Needed: 5,000 arbors a year to carry a drill chuck in the spindle of a drill press or lathe.

- Machine end: Morse taper 2 without tang (DIN 228 A), 17.780 mm at the gauge line, narrowing 0.04995 mm per mm, 64 mm deep inside the spindle. An M10 drawbar pulls it in.
- Chuck end: JT6 socket, 17.17 mm at its mouth, 15.85 mm at 25.4 mm depth, floor at 30 mm, with a 6 mm hole through it for the drift. Only the cone may bear.
- The chuck's rear face stands at most 15 mm from the gauge line.
- Both joints carry torque by friction alone and must come apart again with a drift or ejector.
- It carries 23 N·m and 2.5 kN of feed from a 16 mm drill. The two tapers must run true to each other, since the whole chuck may run out by only 0.10 mm.

Two standard tapers fix most of the outline. What remains is keeping them concentric and unmarked through many changes. I use C45, turned and tapped, with both cones induction hardened and ground between centres; the thread stays soft.

- A 60° centre at each end gives both cones one axis for grinding. At the tail it is a countersink ahead of the thread.
- The JT6 cone is 0.015 mm over size, so it stands driven home. It reaches 25.4 mm into the socket and stops 4.6 mm short of the floor.
- A 15.5 mm neck separates the cones and lets the wheel run off each. The gauge line comes 9 mm behind the chuck.
- The last 5 mm are relieved to 14 mm, so ejector blows do not raise a burr on the taper.
- The M10 thread is 24 mm deep in an 8.5 mm hole drilled to 30 mm.

CAD program (OpenSCAD, mm):

```openscad
// Arbor. z runs from the chuck's nose face towards the spindle:
// the chuck's rear face, with the socket's mouth, lies at z = 83 and the gauge line at z = 92.

$fn = 96;

eps = 0.01;

TAPER_TIGHT = 0.015;  // arbor driven home
EDGE = 0.5;  // broken edges
BODY_LENGTH = 83;
DRILL_POINT = 118;

JT6_LARGE = 17.17;
JT6_SMALL = 15.85;
JT6_LENGTH = 25.4;

MT2_GAUGE = 17.78;
MT2_TAPER = 0.04995;
MT2_IN = 64;
MT2_OUT = 5;

TAIL_D = 14;
TAIL_LENGTH = 5;
NECK_D = 15.5;
NECK_LENGTH = 4;

// DIN 332 A
CENTRE_D = 4.25;
CENTRE_ANGLE = 60;
CENTRE_PILOT = 2;
CENTRE_DEPTH = 4;

// M10 for a drawbar
DRAW_THREAD = 10;
DRAW_CORE = 8.5;
DRAW_DEPTH = 24;
DRAW_DRILLED = 30;
DRAW_SINK = 11;

JT6_TAPER = (JT6_LARGE - JT6_SMALL) / JT6_LENGTH;
ARBOR_FRONT = BODY_LENGTH - JT6_LENGTH;
MT2_START = BODY_LENGTH + NECK_LENGTH;
GAUGE_Z = MT2_START + MT2_OUT;
ARBOR_END = GAUGE_Z + MT2_IN;

function jt6_r(z) = (JT6_LARGE - (BODY_LENGTH - z) * JT6_TAPER) / 2;

function mt2_r(z) = (MT2_GAUGE - (z - GAUGE_Z) * MT2_TAPER) / 2;

// A drilled hole going up from z = 0, with the drill's point.
module drilled(d, depth) {
    rotate_extrude()
        polygon([
            [0, -eps],
            [d / 2, -eps],
            [d / 2, depth],
            [0, depth + d / 2 / tan(DRILL_POINT / 2)]
        ]);
}

// A conical sink going up from z = 0, d wide at its mouth.
module sink(d, angle) {
    translate([0, 0, -eps])
        cylinder(h = d / 2 / tan(angle / 2) + eps, r1 = d / 2 + eps * tan(angle / 2), r2 = 0);
}

JT6_CONE = [for (z = [ARBOR_FRONT + EDGE, BODY_LENGTH + EDGE]) [jt6_r(z) + TAPER_TIGHT / 2, z]];
MT2_CONE = [for (z = [MT2_START, ARBOR_END - TAIL_LENGTH]) [mt2_r(z), z]];
ARBOR_OUTLINE = concat(
    [[JT6_CONE[0][0] - EDGE, ARBOR_FRONT]],
    JT6_CONE,
    [[NECK_D / 2, BODY_LENGTH + EDGE], [NECK_D / 2, MT2_START]],
    MT2_CONE,
    [
        [TAIL_D / 2, ARBOR_END - TAIL_LENGTH],
        [TAIL_D / 2, ARBOR_END - EDGE],
        [TAIL_D / 2 - EDGE, ARBOR_END]
    ]
);

module arbor() {
    difference() {
        rotate_extrude()
            polygon(concat([[0, ARBOR_FRONT]], ARBOR_OUTLINE, [[0, ARBOR_END]]));

        // drawbar thread
        translate([0, 0, ARBOR_END])
            mirror([0, 0, 1]) {
                drilled(DRAW_CORE, DRAW_DRILLED);
                translate([0, 0, -eps])
                    cylinder(h = DRAW_DEPTH + eps, d = DRAW_THREAD);
                sink(DRAW_SINK, CENTRE_ANGLE);
            }

        // centre hole
        translate([0, 0, ARBOR_FRONT]) {
            sink(CENTRE_D, CENTRE_ANGLE);
            drilled(CENTRE_PILOT, CENTRE_DEPTH);
        }
    }
}

arbor();
```
